- Presses on one end of a battery cell and connects it to a circuit board; up to 0.1 A.
- Datum: the board's surface, directly below the centre of the cell's end face, mm.
- Cell: 18.5 across, 28 g, axis parallel to the board and 6.35 above it. At the plus end a pole 6 across stands 1.3 out of the can, and its tip is the end face. The end face may shift 0.4 either way when the unit is knocked. The cell is pushed in towards the board.
- Force wanted on the cell: 1.5 to 6 N, at any of these positions.
- Board: 1.2 thick, with two plated slots 3 long and 0.6 wide, parallel to the cell's axis. Their centres are 2.84 behind the end face and 4.55 to either side. The cell dips into an opening 14 wide, which ends 0.4 beyond the can.
- Room: 16.5 above the board; behind the end face 5.5, but only 4.2 from 6 above the board upwards.
- -20 to 60 °C, eight years.
- Four per unit, 120,000 a year.

There is height to spare but little length, so the spring goes up and folds back down. A 7 mm strip of phosphor bronze, 0.3 mm thick, rises 14.5 mm, turns over and comes down as a leaf whose rounded crest meets the cell on its axis.

Upright, fold and leaf bend together at about 3.1 N/mm. The shape shown is the loaded one; the leaf is made 7° further out, 1.1 mm at the crest, which gives 3.4 N. A shift of 0.4 mm changes that to between 2.2 and 4.6 N. The highest stress is at the fold: 4.6 N x 9.1 mm / 0.105 mm³ = 400 MPa, which hard bronze stands.

The push would lever at the solder, so two cheeks are folded forwards and stand on the board with heel and toe. The heel takes the moment, and a leg on each cheek enters its slot.

At 120,000 a year a progressive die pays. Nickel plating keeps the contact clean.

CAD program (CadQuery, mm):

```python
"""Cell contact. Stands on the board at z = 0, and presses toward +y.

The origin is at the middle of the upright, 3.19 behind the cell's end face.
"""

from math import cos, radians, sin
import cadquery as cq

BAY_Z = 12.75
BOARD_T = 1.2
BOARD_Z = 20.3
BOARD_FACE = BOARD_Z - BOARD_T
STRIP_T, CONTACT_W, UPRIGHT_H = 0.3, 7, 14.5
FOLD_R, FOLD_ANGLE, CREST_R, CREST_ANGLE, TAIL_L = 0.8, 172, 1.5, 42, 1.2
CHEEK_R, CHEEK_LOW, CHEEK_H = 0.9, 1.8, 4
HEEL, TOE, SOLE_H = -1.6, 2.3, 1.2  # heel and toe set the contact square on the board, and the heel takes the spring's moment
LEG_Y = (HEEL + TOE) / 2
LEG_W = 2.6
LEG_L = 2.2
LEAN = radians(180 - FOLD_ANGLE)
FOLD_MID, CREST_MID, CHEEK_MID = (radius + STRIP_T / 2 for radius in (FOLD_R, CREST_R, CHEEK_R))
CHEEK = [(CHEEK_MID, CHEEK_LOW), (CHEEK_MID, SOLE_H), (HEEL, SOLE_H), (HEEL, 0), (LEG_Y - LEG_W / 2, 0), (LEG_Y - LEG_W / 2, -LEG_L),
         (LEG_Y + LEG_W / 2, -LEG_L), (LEG_Y + LEG_W / 2, 0), (TOE, 0), (TOE, CHEEK_H), (CHEEK_MID, CHEEK_H)]
LEG_X = CONTACT_W / 2 + CHEEK_MID
LEAF_L = (UPRIGHT_H + (FOLD_MID - CREST_MID) * sin(LEAN) - (BOARD_FACE - BAY_Z)) / cos(LEAN)


def polar(centre, radius, angle):
    """Point at a radius and an angle (in radians) from a centre."""
    return (centre[0] + radius * cos(angle), centre[1] + radius * sin(angle))


cheek = cq.Workplane("YZ", origin=(LEG_X, 0, 0)).polyline(CHEEK).close().extrude(STRIP_T / 2, both=True)

bend_centre = (CONTACT_W / 2, CHEEK_MID)
bend_out = CHEEK_R + STRIP_T
bend = (
    cq.Workplane("XY", origin=(0, 0, CHEEK_LOW))
    .moveTo(CONTACT_W / 2, CHEEK_MID - bend_out)
    .threePointArc(polar(bend_centre, bend_out, radians(-45)), (CONTACT_W / 2 + bend_out, CHEEK_MID))
    .lineTo(CONTACT_W / 2 + CHEEK_R, CHEEK_MID)
    .threePointArc(polar(bend_centre, CHEEK_R, radians(-45)), (CONTACT_W / 2, CHEEK_MID - CHEEK_R))
    .close()
    .extrude(CHEEK_H - CHEEK_LOW)
)
side = cheek.union(bend)

fold_centre = (FOLD_MID, UPRIGHT_H)
fold_half = (radians(180) + LEAN) / 2
fold_out = FOLD_R + STRIP_T
leaf_start = polar(fold_centre, FOLD_MID - CREST_MID, LEAN)
crest_centre = polar(leaf_start, LEAF_L, LEAN - radians(90))
crest_half = LEAN - radians(CREST_ANGLE / 2)
crest_end = LEAN - radians(CREST_ANGLE)
crest_out = CREST_R + STRIP_T
tail_centre = polar(crest_centre, TAIL_L, crest_end - radians(90))

strip = (
    cq.Workplane("YZ")
    .moveTo(-STRIP_T / 2, CHEEK_LOW)
    .lineTo(-STRIP_T / 2, UPRIGHT_H)
    .threePointArc(polar(fold_centre, fold_out, fold_half), polar(fold_centre, fold_out, LEAN))
    .lineTo(*polar(crest_centre, crest_out, LEAN))
    .threePointArc(polar(crest_centre, crest_out, crest_half), polar(crest_centre, crest_out, crest_end))
    .lineTo(*polar(tail_centre, crest_out, crest_end))
    .lineTo(*polar(tail_centre, CREST_R, crest_end))
    .lineTo(*polar(crest_centre, CREST_R, crest_end))
    .threePointArc(polar(crest_centre, CREST_R, crest_half), polar(crest_centre, CREST_R, LEAN))
    .lineTo(*polar(fold_centre, FOLD_R, LEAN))
    .threePointArc(polar(fold_centre, FOLD_R, fold_half), (STRIP_T / 2, UPRIGHT_H))
    .lineTo(STRIP_T / 2, CHEEK_LOW)
    .close()
    .extrude(CONTACT_W / 2, both=True)
)

result = strip.union(side).union(side.mirror("YZ"))
```
